The head of a UV disinfection robot needs a housing for its screen, stop button and sensors.

Datum: centre of the lower rim; front is −y.
- It stands on four M4 spacers at radius 110 (30°, 150°, 210°, 330°) that end at z = 120. The plate below them has radius 144, top at z = 20.
- Screen glass 191 x 106 x 1.5 mm, centred at y = −146, z = 81.5, leaning back 25°; the panel behind is 165 x 96 mm. On the same face, 60.5 mm below the glass's centre: a 9 x 3.5 mm USB slot at x = 77 and a 2 mm microphone hole at x = 68.
- Stop button on top at (0, 72), 16 mm thread, pressed with up to 250 N.
- Camera turret on the top's centre: 19.6 mm spigot, two screws at radius 20.
- Three 12 mm detectors at z = 62: left, right, rear.
- A separate chin closes the front below z = 20, 232 mm wide. Its camera pod is 36 mm wide, reaches forward to y = −178 and is open at the top, where the housing has to cover it.
- 100 N sideways push; stray UV.
- At most 400 mm across, 160 mm high; 300 a year.

A drum with a leaning screen hood, inside bosses and ribs can't be vacuum formed in one piece, so it is injection moulded, in ASA for its resistance to daylight, and painted. The tubes' UV-C attacks ASA too, so the paint must also cover the inside of the drum's wall up to z = 60: they shine in at the rim and, through the gap of nearly 3 mm round the plate, as high as z = 58. Walls are 3 mm with 1° of draft. The drum has a radius of 150 mm at the rim and is 135 mm high; with the hood it measures 328 mm front to back.

The glass lies in a rebate that leans 25° to the tool's opening, and the detectors look sideways. Routing the screen opening and the USB slot and drilling the round holes afterwards keeps slides out of the mould.

Four bosses come down to z = 120 and take heat-set M4 inserts for the spacers. The stop button sits between two ribs 2 mm thick, 17 mm before and behind it. The front one, 11 mm deep, runs between two bosses; the rear one, 20 mm deep, runs across the drum. They stiffen the flat top against the 250 N blow, which still has to be tested.

The part in build123d (millimetres):

```python
"""Head shell."""

import math
from build123d import *

ADD, CUT = Mode.ADD, Mode.SUBTRACT


def sin(angle):
    return math.sin(math.radians(angle))


def cos(angle):
    return math.cos(math.radians(angle))


def tan(angle):
    return math.tan(math.radians(angle))


def around(radius, angles):
    return [(radius * cos(a), radius * sin(a)) for a in angles]


CLEAR = {3: 3.4, 4: 4.5, 5: 5.5, 6: 6.6, 10: 10.5}
INSERT_D = 5
WALL = 3
BUSHING_D = 16
COLUMN_TOP = 1377
TOP_PLATE_T = 4
TOP_PLATE_TOP = COLUMN_TOP + TOP_PLATE_T
HEAD_Z, HEAD_R, HEAD_EAVE, HEAD_H, HEAD_TOP_R, DRAFT = 1361, 150, 112, 135, 122, 1
EAVE_R = HEAD_R - HEAD_EAVE * tan(DRAFT)
SCREEN_Y, SCREEN_Z, SCREEN_LEAN = -146, 81.5, 25
GLASS_W, GLASS_H, GLASS_T, GLASS_CORNER, PANEL_W, PANEL_H, SCREEN_PLAY = 191, 106, 1.5, 6, 165, 96, 0.3
HOOD_Z, HOOD_HALF, HOOD_CORNER, HOOD_EDGE = TOP_PLATE_TOP - HEAD_Z, (108, 103), (12, 6), 4.5
HOOD_BLEND, BLEND_SINK = ((HOOD_Z, 30), (108, 30), (115, 28), (130, 6)), 0.1  # heights and radii of the blend between hood and drum
CHIN_HALF = 116
POD_W = 36
POD_FRONT = -178
POD_NOSE = 7
USB_AT, USB_SLOT, MIC_AT, MIC_D = (77, -60.5), (9, 3.5), (68, -60.5), 2
DETECTOR_Z = 62
DETECTOR_D = 12
DETECTOR_ANGLES = (0, 90, 180)
HEAD_POSTS, HEAD_POST, BOSS_D = around(110, (30, 150, 210, 330)), 100, 9
STOP_AT, RIB_GAP, RIB_T, RIB_DEPTHS = (0, 72), 17, 2, (11, 20)  # the front rib ends above the bosses' faces
TURRET_DRAFT = 0.6
TURRET_PILOT = 20
TURRET_SCREWS = around(20, (45, 225))
SCREEN = Plane((0, SCREEN_Y, SCREEN_Z), (1, 0, 0), (0, -cos(SCREEN_LEAN), sin(SCREEN_LEAN)))


def rod(d, z0, z1, mode=ADD):
    with Locations((0, 0, z0)):
        Cylinder(d / 2, z1 - z0, align=(Align.CENTER, Align.CENTER, Align.MIN), mode=mode)


def circles(d, places, mode=CUT):
    with Locations(*places):
        Circle(d / 2, mode=mode)


def profile(*points):
    """A closed outline in the XZ plane; a third number rounds that corner."""
    with BuildSketch() as sketch:
        Polygon(*[p[:2] for p in points], align=None)
        for x, z, r in (p for p in points if len(p) == 3):
            fillet(sketch.vertices().sort_by_distance((x, z, 0))[0], r)
    return Plane.XZ * sketch.sketch


def rounded(width, height, corner, plane=Plane.XY):
    with BuildSketch(plane) as sketch:
        RectangleRounded(width, height, corner)
    return sketch.sketch


def hood_section(z, wall=0.0):
    """The outline of the screen hood at a height."""
    share = (z - HOOD_Z) / (HEAD_H - HOOD_Z)
    half, corner = (low + share * (high - low) - wall for low, high in (HOOD_HALF, HOOD_CORNER))
    front = SCREEN_Y + (z - SCREEN_Z) * tan(SCREEN_LEAN) + wall / cos(SCREEN_LEAN)
    return rounded(2 * half, -front, corner, Plane((0, front / 2, z)))


def blend_section(z, radius, wall):
    """What fills the corner between the hood's left side and the drum at a height."""
    r = min(HEAD_R - z * tan(DRAFT), EAVE_R + (z - HEAD_EAVE) * (HEAD_TOP_R - EAVE_R) / (HEAD_H - HEAD_EAVE))
    x = hood_section(z).bounding_box().max.X + radius
    centre, reach = Vector(x, -math.sqrt((r + radius) ** 2 - x**2)), radius + wall + 2 * WALL
    with BuildSketch(Plane.XY.offset(z)) as sketch:
        Polygon(centre, centre - centre.normalized() * reach, centre - Vector(reach, 0) - centre.normalized() * reach / 3, centre - Vector(reach, 0), align=None)
        circles(2 * (radius + wall + BLEND_SINK), [centre])
    return sketch.sketch


def head_body(wall):
    """The drum with its chamfered top, the hood and the nose over the camera pod; with a wall, the room inside."""
    top = HEAD_H - wall
    nose, front, half = HOOD_Z + POD_NOSE - wall, POD_FRONT + wall, POD_W / 2 - wall
    with BuildPart() as hood:
        loft([hood_section(HOOD_Z, wall), hood_section(top, wall)], ruled=True)
        fillet(hood.edges().group_by(Axis.Z)[-1], HOOD_EDGE - wall)
    with BuildPart() as part:
        revolve(profile((0, 0), (HEAD_R - wall, 0), (EAVE_R - wall, HEAD_EAVE - 0.45 * wall, 8 - wall), (HEAD_TOP_R - 0.37 * wall, top, 8 - wall), (0, top)), Axis.Z)
        split(bisect_by=SCREEN.offset(-wall), keep=Keep.BOTTOM)
        add(hood.part)
        blend = loft([blend_section(z, radius, wall) for z, radius in HOOD_BLEND if z < HEAD_EAVE or not wall], ruled=True)
        mirror(blend, Plane.YZ)
        extrude(rounded(2 * half, 20, 4.5 - wall, Plane((0, front + 10, HOOD_Z))), nose - HOOD_Z, taper=5)
    return part.part


def hood_notch():
    """Where the chin comes in under the hood."""
    half = CHIN_HALF + 0.3
    with BuildPart() as part:
        extrude(profile((-half, HOOD_Z), (-half - HOOD_Z * tan(DRAFT), 0), (half + HOOD_Z * tan(DRAFT), 0), (half, HOOD_Z)), 200, dir=(0, -1, 0))
    return part.part


def head_bosses():
    """Under the top: two ribs that take a blow on the stop button, and four bosses for the inserts of the spacers."""
    boss_z = HOOD_Z + HEAD_POST
    with BuildPart() as part:
        for s, half, depth in zip((-1, 1), (HEAD_POSTS[0][0], HEAD_R), RIB_DEPTHS):
            with BuildSketch(Plane((0, STOP_AT[1] + s * RIB_GAP, HEAD_H - 1))):
                Rectangle(2 * half, RIB_T)
            extrude(amount=depth + WALL - 1, dir=(0, 0, -1), taper=TURRET_DRAFT)
        add(head_body(WALL / 2), mode=Mode.INTERSECT)
        with BuildSketch(Plane.XY.offset(boss_z)):
            circles(BOSS_D, HEAD_POSTS, ADD)
        extrude(amount=HEAD_H - 1 - boss_z, taper=-DRAFT)
        with Locations(*HEAD_POSTS):
            rod(INSERT_D, boss_z, HEAD_H - WALL, CUT)
    return part.part


def head_wall(angle):
    """The plane on the drum's wall where a presence detector sits."""
    r = HEAD_R - DETECTOR_Z * tan(DRAFT)
    return Plane((r * cos(angle), r * sin(angle), DETECTOR_Z), (0, 0, 1), (cos(angle), sin(angle), 0))


with BuildPart() as part:
    add(head_body(0))
    add(head_body(WALL), mode=CUT)
    add(hood_notch(), mode=CUT)
    add(head_bosses())
    extrude(rounded(GLASS_W + 2 * SCREEN_PLAY, GLASS_H + 2 * SCREEN_PLAY, GLASS_CORNER + SCREEN_PLAY, SCREEN), -GLASS_T, mode=CUT)
    with BuildSketch(SCREEN):
        RectangleRounded(PANEL_W + 2, PANEL_H + 2, 4)  # 7 inch display
        with Locations(USB_AT):
            SlotOverall(*USB_SLOT)
        circles(MIC_D, [MIC_AT], ADD)
    extrude(amount=-WALL - 0.5, mode=CUT)
    with BuildSketch(Plane.XY.offset(HEAD_H)):
        Circle(TURRET_PILOT / 2)
        circles(BUSHING_D + 0.2, [STOP_AT], ADD)
        circles(CLEAR[3], TURRET_SCREWS, ADD)
    extrude(amount=-WALL, mode=CUT)
    with Locations(*[head_wall(a) for a in DETECTOR_ANGLES]):
        rod(DETECTOR_D, -WALL - 1, 1, CUT)

result = part.part
```
